- Connects a wafer robot's rotation shaft to the deck under its turret, round two motors that hang from the deck. All turn together inside a column of bore 108.
- Datum: shaft's top flange, z 0 up; x/y, mm.
- Shaft: spigot 34 across and 3 high, six M4 threads on a 48 circle, the first on +x, 6 mm dowels standing 8 high at 28/16 and −30/−11.
- Deck: underside at z 155, with a rim of bore 101 that hangs 2 below it. M4 screws at −22/±38, −4/−43, 22/38; 6 mm dowels at −13/±42.
- Motors: 40 square, 82 long, at 22/1.4 and −22/9. Sockets face −y and reach y −25; plugs need room beyond.
- Tubes and wires rise from below the motors to deck holes at 9/±41.
- Harness clip: its pillar has an M4 stud, and stands on the carrier's inner face toward +y at x 13.25, z 33.
- Earth wire: an M4 screw in the carrier's floor at −44/−8, on bare metal.
- The rotation stop's blow: an estimated 191 N m.
- Quantity: 300 a year.

Two motors, their plugs and the harness fill most of the column's bore, so the carrier can only use what is left beside them. I start from 6061-T6 bar, turn it to 104 mm, 2 mm clear of the column all round, and mill a channel through it.

- **Channel:** 66 mm wide. The nearer motor clears its cheek by 4 mm. The cheeks are up to 19 mm thick, enough for the deck's threads and dowels.
- **Depth:** the floor is 10 mm thick, which leaves 63 mm under the motors for the harness to spread.
- **Cheek at −y:** its top 100 mm is cut away from x 2 onward, to give one motor's plugs and the tubes to the deck hole at 9/−41 their way.
- **Cheek at +y:** a slot 20 mm wide and 45 mm deep leads the other tubes to their hole.
- **Dowels:** 191 N m over the 64 mm between the lower pair is 3.0 kN each. On 6 × 8 mm that is 62 MPa, which the floor bears easily.
- **Top:** a turned step centres the deck.

The model, in OpenSCAD:

```openscad
// Motor carrier.

$fn = 96;

CARRIER_Z = 445;
CARRIER_D = 104;
CARRIER_FLOOR = 10;
CARRIER_BOLTS = 48;
CARRIER_GAP = 66;
SHAFT_PILOT = 34;
CARRIER_SLOT_X = [-4, 16];
CARRIER_SLOT_DEPTH = 45;
// they take the stop's blow, and fit one way only
CARRIER_DOWELS = [[28, 16], [-30, -11]];
DECK_DOWELS = [[-13, -42], [-13, 42]];
DRIVE_DOWEL_D = 6;
DRIVE_DOWEL_SINK = 8;
DECK_PILOT = 101;
PLUG_WAY_X = 2;  // one cheek is cut back before the sockets of the motor at x 22
PLUG_WAY_DEPTH = 100;
DECK_Z = 600;
DECK_SCREWS = [[-22, -38], [-22, 38], [-4, -43], [22, 38]];
CLIP_LEG = 8;
TRUNK_CLIP = 10.5;
TWIST_Z = [95, 478];  // the harness twists between two clips on the axis; like CARRIER_Z and DECK_Z, these are heights over the robot's floor
M4 = 4;
M4_CLEAR = 4.5;
M4_PITCH = 0.7;
M4_THREAD_L = 10;  // of a blind thread, where there is room
WIDE_PILOT_PLAY = 0.12;
LONG_PILOT_H = 3;
PRESS = 0.02;
DOWEL_PLAY = 0.02;  // the holes for a pair's free ends take an oversize reamer, so that both pins go in
NOTCH_R = 8.5;  // in the corners of a deep milled notch
EARTH_POINT = [-44, -8];  // on bare metal

height = DECK_Z - CARRIER_Z;
eps = 0.1;

function ring(d, count, start = 0) =
    [for (k = [0 : count - 1]) d / 2 * [cos(start + 360 * k / count), sin(start + 360 * k / count)]];

CARRIER_SCREWS = ring(CARRIER_BOLTS, 6);

module disc(d, z0, z1, at = [[0, 0]]) {
    for (p = at)
        translate([p[0], p[1], z0])
            cylinder(d = d, h = z1 - z0);
}

module slab(x0, x1, y0, y1, z0, z1) {
    translate([x0, y0, z0])
        cube([x1 - x0, y1 - y0, z1 - z0]);
}

module oblong(x0, x1, y0, y1, r) {
    offset(r = r)
        offset(delta = -r)
            translate([x0, y0])
                square([x1 - x0, y1 - y0]);
}

// Holes that go down from the height z.
module drill(points, z, d, depth) {
    disc(d, z - depth, z + eps, points);
}

// Blind threads, drilled three pitches deeper.
module tap_m4(points, z) {
    drill(points, z, M4 - M4_PITCH, M4_THREAD_L + 3 * M4_PITCH);
    drill(points, z, M4, M4_THREAD_L);
}

// Blind reamed holes, drilled a little deeper.
module ream(points, z, d, depth) {
    drill(points, z, round((d - 0.2) * 10) / 10, depth + 0.5);
    drill(points, z, d, depth);
}

module floor_holes(d, at = [[0, 0]]) {
    disc(d, -eps, CARRIER_FLOOR + eps, at);
}

difference() {
    union() {
        disc(CARRIER_D, 0, height - LONG_PILOT_H, $fn = 192);
        disc(DECK_PILOT - WIDE_PILOT_PLAY, 0, height, $fn = 192);
    }

    // room for both reach motors
    rotate([90, 0, 90])
        linear_extrude(height = 2 * CARRIER_D, center = true)
            oblong(-CARRIER_GAP / 2, CARRIER_GAP / 2, CARRIER_FLOOR, height + 10, NOTCH_R);

    // the tubes to the deck hole at 9/41 pass here
    slab(CARRIER_SLOT_X[0], CARRIER_SLOT_X[1], 0, CARRIER_D, height - CARRIER_SLOT_DEPTH, height + eps);
    // and those to the hole at 9/-41 here, beside one motor's plugs
    slab(PLUG_WAY_X, CARRIER_D, -CARRIER_D, 0, height - PLUG_WAY_DEPTH, height + eps);

    floor_holes(SHAFT_PILOT);
    floor_holes(M4_CLEAR, CARRIER_SCREWS);
    floor_holes(DRIVE_DOWEL_D + DOWEL_PLAY, CARRIER_DOWELS);

    tap_m4(DECK_SCREWS, height);
    ream(DECK_DOWELS, height, DRIVE_DOWEL_D - PRESS, DRIVE_DOWEL_SINK + 1);

    // the pillar of the upper P-clip
    translate([TRUNK_CLIP / 2 + CLIP_LEG, CARRIER_GAP / 2 - eps, TWIST_Z[1] - CARRIER_Z])
        rotate([-90, 0, 0])
            cylinder(d = M4, h = CARRIER_D / 4 + eps);

    floor_holes(M4, [EARTH_POINT]);
}
```
